A robot's upper arm swings between two cheeks. A gearbox drives it on one side, and this part supports it on the other. It goes in from outside once the arm hangs in place.

Datum: the cheek's outer face, measured inward on the swing axis.

- Cheek: 19 mm thick, bore 126 mm H7, six M6 threads on a 141 mm circle in the outer face.
- Arm: its side begins at 28 mm and has a 125 mm bore.
- Bearing: 100 x 125 x 13 mm, from 33 to 46 mm. Its outer ring slides in the arm; its inner ring must stay on this part.
- Radial load: up to 30 kN for an instant when the arm strikes its stop.
- A conduit passes outside, so no more than 25 mm may stand out there.
- Chips and coolant mist outside must not reach the bearing through the cheek.
- Needed: 150 a year.

With the arm already in place, the bearing has to travel in with the trunnion. The cheek's 126 mm bore lets the 125 mm bearing through, so it is pressed on first and held by a circlip in a 96.5 mm groove.

The part is turned from C45 bar, with pilot, journal and bore in one chucking so that they run true. The pilot is 125.96 mm. A 107 mm shoulder places the bearing at 33 mm, on a journal of 100.01 mm.

The 30 kN acts about 20 mm beyond the pilot. On the 107 mm section with its 76 mm bore that gives less than 10 MPa, so the part can be hollow. The bore stops short and leaves a closed 12 mm floor, which keeps mist out.

The flange is 156 mm across and 10 mm thick. Six M6 screws sit in counterbores, so nothing stands out further.

CAD program (OpenSCAD, mm):

```openscad
// Trunnion.

$fn = 192;

eps = 0.01;

FIT = 0.04;    // play of a pilot, taken off the shaft
PRESS = 0.01;  // grip of a bearing seat
SKIM = 1;
CLEARANCE = 6.6;   // M6
COUNTERBORE = 11;

// 61820
BEARING_BORE = 100;
BEARING_WIDE = 13;

// DIN 471
CLIP_GROOVE = 96.5;
CLIP_SLOT = 3.15;

CHEEK_T = 20;
LEFT_CHEEK_X = -267;
TRUNNION_D = 156;
TRUNNION_T = 10;
TRUNNION_PILOT = 126;
TRUNNION_SCREW_CIRCLE = 141;
TRUNNION_SCREW_COUNT = 6;
TRUNNION_DISH = 102;
TRUNNION_BORE = 76;
TRUNNION_FLOOR = 4;
ARM_LEFT = -238;

ARM_BEARING_Z = ARM_LEFT - LEFT_CHEEK_X - SKIM + 5;

journal = BEARING_BORE + PRESS;
groove = ARM_BEARING_Z + BEARING_WIDE;
end = groove + 8;
edge = 0.3;

// The half section of the turned piece; outer corners are chamfered.
module half_section() {
    flange = TRUNNION_D / 2;
    pilot = (TRUNNION_PILOT - FIT) / 2;
    shoulder = (journal + 7) / 2;
    shaft = journal / 2;
    bore = TRUNNION_BORE / 2;

    polygon([
        [0, -TRUNNION_T],
        [flange - edge, -TRUNNION_T], [flange, -TRUNNION_T + edge],
        [flange, -edge], [flange - edge, 0],
        [pilot, 0],
        [pilot, CHEEK_T - edge], [pilot - edge, CHEEK_T],
        [shoulder, CHEEK_T],
        [shoulder, ARM_BEARING_Z - edge], [shoulder - edge, ARM_BEARING_Z],
        [shaft, ARM_BEARING_Z],
        [shaft, end - edge], [shaft - edge, end],
        [bore + edge, end], [bore, end - edge],
        [bore, TRUNNION_FLOOR],
        [0, TRUNNION_FLOOR]
    ]);
}

module clip_groove() {
    rotate_extrude()
        translate([CLIP_GROOVE / 2, groove])
            square([(journal + 1 - CLIP_GROOVE) / 2, CLIP_SLOT]);
}

// A hole up from the outer face of the flange.
module drill(diameter, depth) {
    translate([0, 0, -TRUNNION_T - eps])
        cylinder(d = diameter, h = depth + eps);
}

module screw_holes(sunk) {
    for (k = [0 : TRUNNION_SCREW_COUNT - 1])
        rotate([0, 0, 360 * k / TRUNNION_SCREW_COUNT])
            translate([TRUNNION_SCREW_CIRCLE / 2, 0, 0]) {
                drill(CLEARANCE, TRUNNION_T + eps);
                drill(COUNTERBORE, sunk);
            }
}

module trunnion() {
    difference() {
        rotate_extrude() half_section();
        clip_groove();
        drill(TRUNNION_DISH, 2);
        screw_holes(sunk = 6);
    }
}

trunnion();
```
